This pulley drives the hollow input of a robot's forearm reducer. It turns at half the speed of the motor, whose pulley is a flanged HTD 5M one with 24 teeth. The belt is 15 mm wide.

Datum is the end face of the reducer's input shaft, z pointing away from the reducer. The shaft is 59 mm outside and 46 mm inside, with six M3 threads, 9 mm deep, on a 52.5 mm circle in its end. The belt runs from z = −2 to 13. A 44 mm tube with cables passes through the middle and must not be touched. Keep between z = −8 and 20.

Peak torque on the pulley is 4.3 N·m, both ways, at up to 2,250 rpm. During assembly the belt already hangs on the motor pulley and has to slide on axially. Make 400 a year.

Half speed against 24 teeth means 48, which is 75.3 mm over the tips. Bar with this tooth form is sold in aluminium, so the pulley is sawn from it and turned, with no hobbing. Anodising hardens the teeth against belt wear.

A recess 4 mm deep fits over the 59 mm shaft and centres the pulley. About 6 mm of metal remains between that recess and the tooth roots. Six M3 screws clamp the web to the shaft's end; at peak each has to hold only 4.3 / 0.02625 / 6 = 27 N by friction.

The teeth run from z = −4 to 15, 2 mm past the belt on each side. There are no flanges, so the belt can slide on, and the motor pulley's flanges guide it. The bore is 46.5 mm, which leaves 1.25 mm round the cable tube.

The part in CadQuery (millimetres):

```python
"""J4 pulley."""

import math
import cadquery as cq

LEAD = 0.5                  # lead-in chamfer
CLEAR = {3: 3.4, 4: 4.5, 5: 5.5, 6: 6.6, 8: 9, 10: 11, 12: 13.5, 16: 18}


def polar(radius, angle):
    return radius * math.cos(math.radians(angle)), radius * math.sin(math.radians(angle))


WAVE40 = {"bore": 46, "shaft": 59}
J4_BELT = (310, 5, 24, 48)      # HTD 5M: length, pitch, teeth of both pulleys


def arcs(circles):
    """A string drawn anticlockwise round circles (a, b, radius; negative in a hollow): each one's start, middle and end."""
    ways = [math.atan2(q[1] - p[1], q[0] - p[0]) - math.asin((q[2] - p[2]) / math.dist(p[:2], q[:2]))
            for p, q in zip(circles, circles[1:] + circles[:1])]
    out = []
    for (a, b, r), before, after in zip(circles, ways[-1:] + ways, ways):
        turn = (after - before) % math.tau - (math.tau if r < 0 else 0)
        out.append([(a + r * math.sin(t), b - r * math.cos(t)) for t in (before, before + turn / 2, before + turn)])
    return out


def pulley_radius(pitch, count):
    """Over the tips of an HTD pulley."""
    return round(count * pitch / math.tau - {3: 0.38, 5: 0.57}[pitch], 2)


def htd_outline(pitch, count):
    """The teeth of an HTD pulley: each groove has a round root, flanks that flare and rounded tips."""
    root, deep, tip = {3: (0.95, 1.28, 0.3), 5: (1.6, 2.16, 0.48)}[pitch]
    r = pulley_radius(pitch, count)
    aside = math.degrees(math.asin((root + tip) / math.cos(math.radians(10)) / (r - tip)))
    return [circle for a in (360 * (k + 0.5) / count for k in range(count))
            for circle in ((*polar(r - tip, a - aside), tip), (*polar(r - deep + root, a), -root), (*polar(r - tip, a + aside), tip))]


def blank_radius(pitch, count):
    """Clear of the teeth."""
    return pulley_radius(pitch, count) + 0.1


def toothed(pitch, count, start, end):
    """A prism with the teeth of an HTD pulley between those levels."""
    first, *others = arcs(htd_outline(pitch, count))
    outline = cq.Workplane("XY", origin=(0, 0, start)).moveTo(*first[0]).threePointArc(*first[1:])
    for begin, middle, finish in others:
        outline = outline.lineTo(*begin).threePointArc(middle, finish)
    return outline.close().extrude(end - start)


def hollow_pulley(belt, unit, recess, web):
    """A pulley that is centred on a hollow input and screwed to its end; z = 0 is that end."""
    r, bore, seat = blank_radius(belt[1], belt[3]), unit["bore"] / 2 + 0.25, unit["shaft"] / 2
    profile = [
        (seat, 0), (seat, LEAD - recess), (seat + LEAD, -recess),
        (r - LEAD, -recess), (r, LEAD - recess),
        (r, web - LEAD), (r - LEAD, web),
        (bore + 0.3, web), (bore, web - 0.3), (bore, 0),
    ]
    return (
        cq.Workplane("XZ")
        .polyline(profile).close()
        .revolve(360, (0, 0), (0, 1))
        # screw holes
        .faces(">Z").workplane(origin=(0, 0, 0))
        .polarArray((unit["bore"] + unit["shaft"]) / 4, 30, 360, 6)
        .hole(CLEAR[3])
        .intersect(toothed(belt[1], belt[3], -recess, web))
    )


J4_PULLEY_WEB = 15
J4_PULLEY_RECESS = 4

result = hollow_pulley(J4_BELT, WAVE40, J4_PULLEY_RECESS, J4_PULLEY_WEB)
```
